In a three-phase, two-pole 50 Hz motor of 4 kW, this part leads a flux of 7.4 mWb per pole through twelve coils, each of 35 turns of two 0.95 mm wires, which are drawn in from the bore with one coil side to a slot. Centred on the shaft axis, it fills a frame seat of 155 mm diameter and 120 mm length, which it reaches through a 156 mm bore, and it surrounds an 85.2 mm rotor with an even gap of 0.4 mm. It works inside a sealed housing, beside slot film rated for 130 °C, and passes a peak torque of 40 N m to the frame; we build 20,000 motors a year.

Twelve coils with one side to a slot need 24 slots. The core is a stack of 240 stamped sheets of M400-50A, 0.5 mm thick to limit eddy currents, welded together. Its back and bore are then ground true to each other, because any offset would show directly in the 0.4 mm gap.

The bore is 86 mm. The outside is 155.06 mm, 0.06 mm tight in the frame. Friction there carries the peak of 40,000 / 77.5 = 516 N without a key.

The teeth are 4.8 mm wide with parallel sides, which keeps their flux density even: 7.4 mWb x 1.57 / 12 / (4.8 x 120 mm²) = 1.7 T at the peak. The 18 mm of iron behind the slots carries half the pole flux, 3.7 mWb / (18 x 120 mm²) = 1.7 T.

Each slot has about 131 mm² for 70 wires with 50 mm² of copper, which leaves room for film and for drawing in.

CAD program (FreeCAD, mm):

```python
"""Stator core."""

import math
import FreeCAD as App
import Part
from FreeCAD import Vector

CORE_L = 120
STATOR_OD = 155
STATOR_BORE = 86
STATOR_TIGHT = 0.06
SLOTS, TOOTH_W, SLOT_MOUTH, SLOT_FROM, SLOT_TO, SLOT_CORNER = 24, 4.8, 2.8, 44, 59.5, 3


def outline(*points):
    """A polygon; a third number rounds that corner."""
    corners = [Vector(p[0], p[1], 0) for p in points]
    bends = []
    for i, corner in enumerate(corners):
        if len(points[i]) < 3:
            bends.append([corner])
            continue
        radius = points[i][2]
        back = (corners[i - 1] - corner).normalize()
        ahead = (corners[(i + 1) % len(corners)] - corner).normalize()
        half = back.getAngle(ahead) / 2
        reach = radius / math.tan(half)
        middle = corner + (back + ahead).normalize() * (radius / math.sin(half) - radius)
        bends.append([corner + back * reach, middle, corner + ahead * reach])
    edges = []
    for i, bend in enumerate(bends):
        edges.append(Part.LineSegment(bends[i - 1][-1], bend[0]).toShape())
        if len(bend) == 3:
            edges.append(Part.Arc(*bend).toShape())
    return Part.Face(Part.Wire(edges))


def lean(height, angle):
    return height * math.tan(math.radians(angle))


def slot_half(radius, inset=0):
    """Half the width of a stator slot between its parallel teeth."""
    return lean(radius, 180 / SLOTS) - (TOOTH_W / 2 + inset) / math.cos(math.radians(180 / SLOTS))


def slot(start, inset=0):
    end, corner = SLOT_TO - inset, SLOT_CORNER - inset
    return outline((start, -slot_half(start, inset)), (end, -slot_half(end, inset), corner), (end, slot_half(end, inset), corner), (start, slot_half(start, inset)))


stock = 0

core = Part.makeCylinder((STATOR_OD + STATOR_TIGHT) / 2 + stock, CORE_L)
core = core.cut(Part.makeCylinder(STATOR_BORE / 2 - stock, CORE_L))

mouth = Part.makeBox(4, SLOT_MOUTH, CORE_L, Vector(STATOR_BORE / 2 - 2, -SLOT_MOUTH / 2, 0))
opening = slot(SLOT_FROM).extrude(Vector(0, 0, CORE_L)).fuse(mouth).removeSplitter()
core = core.cut([opening.rotated(Vector(0, 0, 0), Vector(0, 0, 1), i * 360 / SLOTS) for i in range(SLOTS)])

result = core.removeSplitter()
Part.show(result)
```
